This panel closes the top of a pool cleaner's hood, round the water outlet. Heights are from the floor; x and y are from the machine's middle.

- Side covers begin at x = ±133.4 and end covers at y = ±131.4. The outside must run on flush: about 225 mm high at the sides (y = 0), and about 206 mm at the ends, plus a raised spine 6 mm high.
- The end covers are 2.4 mm thick and go on afterwards.
- An outlet grille of 108 mm diameter sits with its underside at 232. Its four 3.5 mm screws at (±34, ±34) enter body posts whose tips are at 229.6.
- The body's outlet collar, 72.3 mm across, ends at 232.
- A cord anchor of 25 × 29 mm sits at x = 108, on a tower at 223.
- Sun and chlorinated water; 20,000 a year.

The panel is a show face that lives in the sun, so it is moulded in ASA with a 2.4 mm wall.

The grille sits in a round recess with its floor at 232. That floor fills the gap between grille and posts, so the grille's four screws clamp the panel too. A 73.8 mm hole clears the outlet collar.

Those screws are all near the middle, which leaves the ends free to lift. A lip 190 mm long and 1.7 mm thick therefore reaches 5.6 mm under each end cover, with 0.4 mm of gap above it. The panel needs no further screws.

The cord anchor passes through an opening with 0.3 mm round it, so its pull goes to the tower and not to the panel. A 3 mm plinth surrounds the opening. Solid, it would be a rim about 4 mm wide and 5.4 mm deep on a 2.4 mm wall, and would sink on the show face. Its underside is therefore stepped up by 3 mm round the opening, which leaves 2.4 mm at its top and at its outer side. The panel also carries four shallow corner pockets with small openings, and the outline of a hatch opposite the cord.

Everything draws along z. The mould's parting steps down at the lips.

The part in CadQuery (millimetres):

```python
"""Top panel."""

import cadquery as cq
from math import radians, tan

wall = 2.4
seam = 0.4
lean = 1
small_hole = 3.9
ridge = [(0, 235), (50, 230), (100, 217.5), (135, 204), (160, 186), (177, 163), (185, 139), (188, 115), (189, 95)]
spine = [(0, 9, 70, 5), (20, 9, 67, 5), (40, 9, 57, 5), (57, 9, 45, 5.5), (78, 8.5, 35, 6), (100, 8, 29, 6), (135, 7, 24, 6), (155, 6, 22, 4), (172, 4.5, 20, 0), (190, 3, 20, 0)]
hood_x = 126
panel_x, panel_y, panel_r = 133, 131, 8
lip_l, lip_w, lip_t, lip_gap = 190, 6, 1.7, 0.4
latch_x, latch_y, latch_size, latch_pocket, latch_floor_z = 113, 108, (34, 32), (15, 20), 204.5
hatch_x, hatch_size = 118, (32, 42)
cord_x, plinth_size, plinth_h = 108, (34, 40), 3
grille_d = 108
grille_z = 232
outlet_post = 34
duct_d = 68
tower_z = 223
anchor_size = (25, 29)


def both(*points):
    """The points, and their mirror images across the first axis' zero."""
    return [(s * u, v) for u, v in points for s in (-1, 1)]


def four(u, v):
    return both((u, -v), (u, v))


def mix(rows, at):
    """The row that lies between two of a table's rows."""
    a, b = next(((a, b) for a, b in zip(rows, rows[1:]) if at <= b[0]), rows[-2:])
    return [u + (v - u) * (at - a[0]) / (b[0] - a[0]) for u, v in zip(a[1:], b[1:])]


def peg(d, length, draft=lean):
    """A drafted pin or hole that stands on z = 0 with diameter d. A negative draft widens."""
    top = d / 2 - length * tan(radians(draft))
    return cq.Workplane("XZ").polyline([(0, 0), (d / 2, 0), (top, length), (0, length)]).close().revolve(360, (0, 0), (0, 1))


def pad(size, r, length, draft=lean):
    """The same with a rounded oblong for its foot."""
    less = length * tan(radians(draft))
    foot = cq.Sketch().rect(size[0], size[1]).vertices().fillet(r)
    head = cq.Sketch().rect(size[0] - 2 * less, size[1] - 2 * less).vertices().fillet(r - less)
    return cq.Workplane().placeSketch(foot, head.moved(cq.Location((0, 0, length)))).loft(ruled=True)


def block(length, width, height):
    return cq.Workplane().box(length, width, height, centered=(True, True, False))


def put(shape, z, *points):
    """The shape at each point of a level."""
    copies = [shape.val().moved(cq.Location((x, y, z))) for x, y in points or [(0, 0)]]
    return cq.Workplane(obj=cq.Compound.makeCompound(copies))


def ridge_line():
    return cq.Edge.makeSpline([cq.Vector(0, -y, z) for y, z in ridge[:0:-1]] + [cq.Vector(0, y, z) for y, z in ridge])


def ribs_of_hood(count):
    """Even places along the ridge: the point, its outward normal, and the row of the spine there."""
    line = ridge_line()
    ribs = []
    for k in range(count + 1):
        point, along = line.positionAt(k / count), line.tangentAt(k / count)
        ribs.append((point, cq.Vector(0, -along.z, along.y), mix(spine, abs(point.y))))
    return ribs


def hood_face(inset, first, last):
    """A stretch of the hood's skin with its raised spine, inset below the outside."""
    flank = [(-9, 1), (-4.5, 0.86), (0, 0.5), (4.5, 0.14), (9, 0)]
    marks = [17, 28, 37, 41.5, 46, 50.5, 55, 63, 78, 98, 120, 142]
    sections = []
    for point, normal, (crown, half, high) in ribs_of_hood(56)[first : last + 1]:
        inner, outer = half + flank[0][0], half + flank[-1][0]
        across = [(inner * 0.4, 1), (inner * 0.72, 1), *((half + d, h) for d, h in flank), *((outer + (marks[-1] - outer) * f, 0) for f in (0.1, 0.27, 0.5, 0.75, 1))]
        across = [(-x, h) for x, h in across[::-1]] + [(0, 1)] + across
        points = [point + cq.Vector(x, 0, 0) + normal * (high * h - crown * (x / hood_x) ** 2 - inset) for x, h in across]
        sections.append(cq.Wire.assembleEdges([cq.Edge.makeSpline(points, parameters=[-m for m in marks[::-1]] + [0] + marks)]))
    return cq.Workplane(obj=cq.Solid.makeLoft(sections)).faces("%BSPLINE").val()


def under_top(inset):
    """All that lies under the top of the hood."""
    return cq.Workplane(obj=cq.Solid.extrudeLinear(hood_face(inset, 11, 45), cq.Vector(0, 0, -70)))


def lip_plan(start, width, more=0):
    y = start + width / 2
    return put(block(lip_l + 2 * more, width, 50), 180, (0, -y), (0, y))


latches, latch_pockets = four(latch_x, latch_y), four(latch_x - 4, latch_y - 1)

pads = put(pad(latch_size, 6, 30), 195, *latches).intersect(under_top(-0.8))
plinth = put(pad(plinth_size, 6, 30, 3), 215, (cord_x, 0)).intersect(under_top(-plinth_h))
# keeps the plinth as thin as the wall, so that it doesn't sink
relief = put(pad([s - 2 * wall for s in plinth_size], 6 - wall, 30, 3), 215, (cord_x, 0)).intersect(under_top(wall - plinth_h))
marks = (
    put(pad(hatch_size, 4, 30, 0), 215, (-hatch_x, 0))
    .cut(put(pad((hatch_size[0] + 4, hatch_size[1] - 2), 3, 30, 0), 215, (-hatch_x - 3, 0)))
    .union(put(peg(10, 30, -lean), 215, (-hatch_x - 1, 0)))
    .union(put(pad((7, 14), 2, 30, -lean), 195, *four(latch_x + 10, latch_y - 3)))
    .cut(under_top(0.7))
)
rebates = lip_plan(panel_y, lip_w + 1, 1).cut(under_top(wall + lip_gap))
# reach under the end covers
lips = (
    lip_plan(panel_y - 2, lip_w + 2)
    .intersect(under_top(wall / 2))
    .cut(under_top(wall + lip_gap + lip_t))
    .cut(rebates)
)
room = (
    under_top(wall)
    .cut(put(peg(grille_d + 2 * wall, 20, -lean), grille_z - wall))
    .cut(put(pad([s + 2 * wall for s in latch_pocket], 2 + wall, 20, -3), latch_floor_z - wall, *latch_pockets))
)
panel = (
    under_top(0)
    .intersect(put(pad((2 * panel_x, 2 * panel_y), panel_r, 80, 0), 180))
    .union(pads)
    .union(plinth)
    .cut(room)
    .cut(relief)
    .union(lips)
    .cut(marks)
    .cut(put(peg(grille_d + seam, 20, -lean), grille_z))
    .cut(put(pad(latch_pocket, 2, 20, -3), latch_floor_z, *latch_pockets))
    .cut(put(block(7, 6, 10), latch_floor_z - 5, *four(latch_x - 1, latch_y - 6.5)))
    .cut(put(peg(duct_d + 2 * wall + 1, 10, 0), grille_z - 5))
    .cut(put(peg(small_hole, 10, 0), grille_z - 5, *four(outlet_post, outlet_post)))
    .cut(put(pad([s + 0.6 for s in anchor_size], 4.3, 20, -lean), tower_z - 3, (cord_x, 0)))
    .cut(put(pad((12, 9), 4, 30, -lean), 210, (-panel_x, 0)))  # cord notch of the spare hatch
)

result = panel
```
